- Renewable bearing face between a fixed aluminium stub shaft and the slot of a swinging centrifuge bucket.
- Datum: the face from which the shaft stands.
- Shaft: 41.92 mm diameter, straight from 10 to 18 mm; between 0 and 10 mm it swells in a 10 mm root radius.
- Slot: 45 mm wide, anodised aluminium, straight from 6 to 17.1 mm.
- Load: 50.7 kN radial at full speed. The bucket turns 90° out and back each run, greased.
- Must stay fixed on the shaft, yet be replaceable in service.
- Meets spilled samples, ethanol and steam at 121 °C.
- 2,400 a year.

The slot gives about 11 mm of straight bearing length, and I use 10 of it, from 7 to 17 mm. With 0.3 mm edge chamfers the pressure is 50,700 / (44.8 x 9.4) = 120 MPa, so the ring is stainless 420, turned from hollow bar, hardened and ground.

The outside is 44.8 mm, which leaves 0.2 mm in the slot for free swinging. The 42 mm bore leaves 0.08 mm for an adhesive, and a bonded ring can be renewed. The wall is therefore 1.4 mm.

At 7 mm from the face the shaft's root has already grown to 42.8 mm. The bore opens to 43 mm at that end, tapering over 3 mm, so the ring slides fully home.

CAD program (CadQuery, mm):

```python
"""Trunnion ring. Its mouth is z = 0."""

import cadquery as cq

RING_BORE = 42
RING_L = 10
RING_MOUTH_L = 3
RING_MOUTH_D = 43
RING_EDGE = 0.3
SLOT_W = 45
SWING_PLAY = 0.2

bore, outer = RING_BORE / 2, (SLOT_W - SWING_PLAY) / 2
result = (
    cq.Workplane("XZ")
    .polyline(
        [
            (RING_MOUTH_D / 2, 0),
            (outer - RING_EDGE, 0),
            (outer, RING_EDGE),
            (outer, RING_L - RING_EDGE),
            (outer - RING_EDGE, RING_L),
            (bore, RING_L),
            (bore, RING_MOUTH_L),
        ]
    )
    .close()
    .revolve(360, (0, 0, 0), (0, 1, 0))
)
```
